The stacker's drives need a lower enclosure: front, rear, floor and near side. The far side stays open for a service panel, held by M3 screws through the floor at x -100, 10 and 120, y 73.

Measure in mm from the midpoint between the two stacks on the deck's top face, x rearward, z up; the bench is at z -120. The deck is 8 thick, x -138 to 180, y ±80. Its nose, y -3 to 25, sticks out in front. Legs with M4 threads end at z -111.5, x -120 and 143, y ±60, and take the feet.

The near rail, x ±116, rises to z 46. A lock slide rubs over it on 4 mm screws at x -52.5 and 74.5, z 31. The rail's two 4 mm holes for a scanner, at x -107 and -85, z 17, must stay open to the outside.

Plugs up to 38 long hang from z -47.5 at x 170.5: power at y -68, data between y -23.3 and 45.3.

Spills fall through at x ±17 and ±97, y ±40. Build 400 yearly; it goes on from below.

Nothing here carries much load, and the shape is all flat faces. I laser-cut it from 1.5 mm 5052, fold it with 1.5 mm inside radii and powder-coat it, which needs no mould.

The floor lies 7 mm above the bench, too low for a 38 mm plug. So the last 24 mm at the rear step up to z = -50, which leaves 70 mm below. Two openings there, 13.5 mm wide, admit the power and data plugs.

The front has a slot for the deck's nose, 5 mm wider on each side. It is open at the top because the housing rises into place. The near side continues as a tongue over the rail, giving the lock slide a flat face to rub on. Its 6 mm holes leave 1 mm round the lock's screws, so they don't have to line up exactly with the feet.

Six 4.8 mm holes at x = 0 and ±97, y = ±40 drain the floor. The feet's studs clamp it to the legs.

The model, in build123d:

```python
"""Housing."""

from build123d import *

DECK_Z = 120
DECK_T = 8
FOOT_H, SHEET, HOUSING_Y, HOUSING_FRONT, HOUSING_STEP, HOUSING_REAR, STEP_Z = 7, 1.5, 81.5, -140, 159, 183, -50
FLOOR_Z, HOUSING_TOP, SERVICE_SCREWS = FOOT_H - DECK_Z, -0.5, [(x, 73) for x in (-100, 10, 120)]
LEGS = [(x, y) for x in (-120, 143) for y in (-60, 60)]
DRAINS = [(x, y) for x in (-97, 0, 97) for y in (-40, 40)]  # in the floor: x ±97 under the deck's outer openings, x 0 midway between its inner ones
BAY = 116
SIDE_H = 46
SCANNER_HOLES = [(-107, 17), (-85, 17)]
LOCK_Z = 31
LOCK_TRAVEL = 12
LOCK_SPAN = 127
STUD_X = 5
LOCK_X = STUD_X + LOCK_TRAVEL
LOCK_SCREWS = [LOCK_X - LOCK_TRAVEL / 2 + s * LOCK_SPAN / 2 for s in (-1, 1)]
RAIL_Y = 11
PANEL_X = 170.5
JACK_Y = -68
USB_Y = -8
SERIAL_Y = 30
PILLAR_Y = (USB_Y + SERIAL_Y) / 2
CUT = Mode.SUBTRACT
Z = Vector(0, 0, 1)


def outline(*corners, mode=Mode.ADD):
    """A polygon in the open sketch; a corner's third number is its radius."""
    anticlockwise = sum(a[0] * b[1] - a[1] * b[0] for a, b in zip(corners, corners[1:] + corners[:1])) > 0
    face = Face(Wire.make_polygon([c[:2] for c in corners[::1 if anticlockwise else -1]]))
    for x, y, r in (c for c in corners if c[2:] and c[2]):
        face = face.fillet_2d(r, [face.vertices().sort_by_distance((x, y, 0))[0]])
    add(face, mode=mode)


def rect(x0, x1, y0, y1, r=0, mode=Mode.ADD):
    outline((x0, y0, r), (x1, y0, r), (x1, y1, r), (x0, y1, r), mode=mode)


def mirrored(*half, flip=(1, -1)):
    """Corners, followed by their mirror images."""
    return [*half, *[(c[0] * flip[0], c[1] * flip[1], *c[2:]) for c in half[::-1]]]


def folded(t, *path):
    """The section of a sheet that lies left of a square-cornered path, bent at a radius of one thickness."""
    left = [(Vector(b) - Vector(a)).normalized().rotate(Axis.Z, 90) * t for a, b in zip(path, path[1:])]
    near, far = [], []
    for (x, y), a, b in zip(path, [Vector()] + left, left + [Vector()]):
        radii = {1: (2 * t, t), 0: (0, 0), -1: (t, 2 * t)}[round(a.cross(b).Z / t ** 2)]
        near.append((x, y, radii[0]))
        far.append((x + (a + b).X, y + (a + b).Y, radii[1]))
    outline(*near, *far[::-1])


def level(points, z):
    return [(x, y, z) for x, y in points]


def spots(points, way):
    """Places whose -z points along the way that a drill or screw goes in."""
    return [Location(Plane(p, z_dir=-way)) for p in points]


def disc(d, z0, z1, mode=Mode.ADD):
    with Locations((0, 0, (z0 + z1) / 2)):
        Cylinder(d / 2, abs(z1 - z0), mode=mode)


def holes(points, way, d, depth, counterbore=None, sink=0):
    with Locations(*spots(points, way)):
        disc(d, -depth, 0, CUT)
        if counterbore:
            disc(counterbore[0], -counterbore[1], 0, CUT)
        if sink:
            Cone(d / 2, sink / 2, (sink - d) / 2, align=(Align.CENTER, Align.CENTER, Align.MAX), mode=CUT)


def housing_side(low):
    with BuildSketch() as side:
        outline((HOUSING_FRONT, low), (HOUSING_STEP, low), (HOUSING_STEP, STEP_Z, SHEET), (HOUSING_REAR, STEP_Z, 3), (HOUSING_REAR, HOUSING_TOP),
                *mirrored((BAY - 0.5, HOUSING_TOP), (BAY - 0.5, SIDE_H, 1), flip=(-1, 1)), (HOUSING_FRONT, HOUSING_TOP))
        with Locations(SCANNER_HOLES + [(x, LOCK_Z) for x in LOCK_SCREWS]):
            Circle(3, mode=CUT)
    return side.sketch


top, relief, inner = HOUSING_TOP, 4, HOUSING_Y - SHEET
with BuildPart() as housing:
    with BuildSketch(Plane.XZ):
        folded(SHEET, (HOUSING_FRONT, top), (HOUSING_FRONT, FLOOR_Z), (HOUSING_STEP, FLOOR_Z), (HOUSING_STEP, STEP_Z), (HOUSING_REAR, STEP_Z), (HOUSING_REAR, top))
    extrude(amount=inner - 0.4, both=True)
    with Locations([(x, -HOUSING_Y, FLOOR_Z) for x in (HOUSING_FRONT, HOUSING_STEP)]):
        Box(2 * relief, 2 * relief, 2 * relief, mode=CUT)
    low = FLOOR_Z + relief
    with BuildSketch(Plane.YZ.offset(HOUSING_FRONT + relief)):
        folded(SHEET, (-HOUSING_Y, low), (-HOUSING_Y, FLOOR_Z), (0, FLOOR_Z))
    extrude(amount=HOUSING_STEP - HOUSING_FRONT - 2 * relief)
    with BuildSketch(Plane.XZ.offset(inner)):
        add(housing_side(low))
    extrude(amount=SHEET)
    holes(level(LEGS + DRAINS, FLOOR_Z), Z, 4.8, SHEET)
    holes(level(SERVICE_SCREWS, FLOOR_Z), Z, 3.8, SHEET)
    with BuildSketch(Plane.YZ.offset(HOUSING_FRONT)):
        rect(RAIL_Y - 19, RAIL_Y + 19, -DECK_T - 0.5, 5, 1)
    extrude(amount=SHEET, mode=CUT)
    with BuildSketch(Plane.XY.offset(STEP_Z)):
        for y, length in ((JACK_Y, 13.5), (PILLAR_Y, 72)):
            rect(PANEL_X - 6.75, PANEL_X + 6.75, y - length / 2, y + length / 2, 1)
    extrude(amount=SHEET, mode=CUT)

result = housing.part
```
